This is the front of a machine's base, 560 mm wide and 350 high, and it carries the controls. Measure from the middle of its bottom front edge. The frame posts stand 60 mm back. A cheek closes each side; its seam runs from 274 mm off centre and 6 up, to 214 off centre, 298 up and 20 back, then out again to 274 off centre, 344 up and 2 back. A touchscreen with a 415 x 247 mm glass sits flush, its centre 160 mm up the sloping face. It is screwed to two brackets, which are welded to the back of that face. To its right, 236 mm off centre, are an emergency stop for a 22.3 mm hole at 59 mm up the slope and two buttons for 16.2 mm holes at 94 and 119. The stop is pushed with 20 N. We need 80 a year, for use in a workshop.

The seams already describe two flat facets that meet in a crease, so one sheet with three bends makes the whole front. I use 2 mm DC01: it bends at a 2 mm inside radius, welds cleanly to the cheeks and takes powder coat. The laser cuts the outline and every opening in the flat.

The lower facet leans back 20 mm over 298, or 3.8 degrees, and holds the screen and all three controls. The short upper facet comes forward again to the top edge. The screen opening is 416 x 248 mm, 0.5 mm clear all round the glass. The narrowest web is beside the upper button, about 6 mm to the slanting seam.

Top and bottom flanges run 58.5 mm back and stop 1.5 mm short of the posts. They stiffen the long edges. Behind the first 6 mm they widen to 556 mm, so that they meet the side flanges of the cheeks for welding.

CAD program (build123d, mm):

```python
"""Fascia. The origin lies halfway up the front, 175 mm above the middle of the bottom front edge; x points right, y up and z forward."""

from math import atan2, degrees
from build123d import *

WIDTH = 560
DEPTH = 600
SIDE_X = WIDTH / 2
FRONT_Y = -DEPTH / 2
FOOT_H = 20
BASE_TOP = 370
BASE_H = BASE_TOP - FOOT_H
BASE_MID = FOOT_H + BASE_H / 2
SEAM_GAP = 0.5
SHEET = 2
BEND_R = 2
CORNER = 6
FASCIA_T, FASCIA_DISH, CREASE_X, CREASE_Z = 58.5, 20, 214, 318
LEAN = degrees(atan2(FASCIA_DISH, CREASE_Z - FOOT_H))
SCREEN_W, SCREEN_H, SCREEN_UP = 416, 248, 160
BUTTON_X, STOP_UP, RESET_UP, POWER_UP = 236, 59, 94, 119
STOP_HOLE = 22.3
BUTTON_HOLE = 16.2
LEFT = (-1, 0, 0)
RIGHT = (1, 0, 0)
FRONT = (0, -1, 0)
REAR = (0, 1, 0)
UP = (0, 0, 1)
SIDES = (-1, 1)


def on(x, y, z, way=UP, across=None):
    """A place whose z points along way; on an upright face its y points up."""
    return Plane((x, y, z), across or {LEFT: FRONT, RIGHT: REAR, REAR: LEFT}.get(way, RIGHT), way).location


FASCIA = on(0, FRONT_Y, BASE_MID, FRONT)
CONSOLE = on(0, FRONT_Y, FOOT_H, FRONT) * Rot(X=-LEAN)
CUT = Mode.SUBTRACT
STANDING = (Align.CENTER, Align.CENTER, Align.MIN)


def slab(w, h, z0, z1, x=0, y=0, mode=Mode.ADD):
    with Locations((x, y, z0)):
        Box(w, h, z1 - z0, align=STANDING, mode=mode)


def folded(line):
    """The section of a bent sheet whose metal lies to the left of the line."""
    points = [Vector(p) for p in line]
    ways = [(b - a).normalized() for a, b in zip(points, points[1:])]
    normals = [Vector(-w.Y, w.X) for w in ways]
    mitres = [normals[0], *((a + b) / (1 + a.dot(b)) for a, b in zip(normals, normals[1:])), normals[-1]]
    others = [p + m * SHEET for p, m in zip(points, mitres)]
    with BuildSketch() as sketch:
        Polygon(*points, *others[::-1], align=None)
        for i in range(1, len(points) - 1):
            inner, outer = (others[i], points[i]) if ways[i - 1].cross(ways[i]).Z > 0 else (points[i], others[i])
            fillet(sketch.vertices().sort_by_distance(inner)[0], BEND_R)
            fillet(sketch.vertices().sort_by_distance(outer)[0], BEND_R + SHEET)
    return sketch.sketch


def trim(points):
    """Cuts a slanted facet square to its face, along an outline that lies on it."""
    extrude(Face(Wire.make_polygon(points)), 2 * SHEET, both=True, mode=CUT)


def flange_ears(y, depth):
    """Widens a top or bottom flange behind the corner reliefs, to meet the side flanges."""
    slab(WIDTH - 2 * SHEET, SHEET, -depth, -CORNER, y=y)


top, crease, edge = BASE_H / 2, CREASE_Z - BASE_MID, SIDE_X - CORNER

def spot(x, y, rim):
    return x, y, -FASCIA_DISH * (rim - y) / (rim - crease)

with BuildPart() as piece:
    extrude(Plane.YZ * folded([(top, -FASCIA_T), (top, 0), (crease, -FASCIA_DISH), (-top, 0), (-top, -FASCIA_T)]), edge, both=True)
    for v in SIDES:
        rim, start, past = v * top, v * (top - CORNER), crease - v * SEAM_GAP
        for s in SIDES:
            trim([spot(s * SIDE_X, start, rim), spot(s * edge, start, rim), spot(s * CREASE_X, crease, rim),
                  spot(s * CREASE_X, past, rim), spot(s * SIDE_X, past, rim)])
        flange_ears(v * (top - SHEET / 2), FASCIA_T)
    with Locations(FASCIA.inverse() * CONSOLE):
        slab(SCREEN_W, SCREEN_H, -2 * SHEET, SHEET, y=SCREEN_UP, mode=CUT)
        for up, d in ((STOP_UP, STOP_HOLE), (RESET_UP, BUTTON_HOLE), (POWER_UP, BUTTON_HOLE)):
            with Locations((BUTTON_X, up)):
                Hole(d / 2, 2 * SHEET)

result = piece.part
```
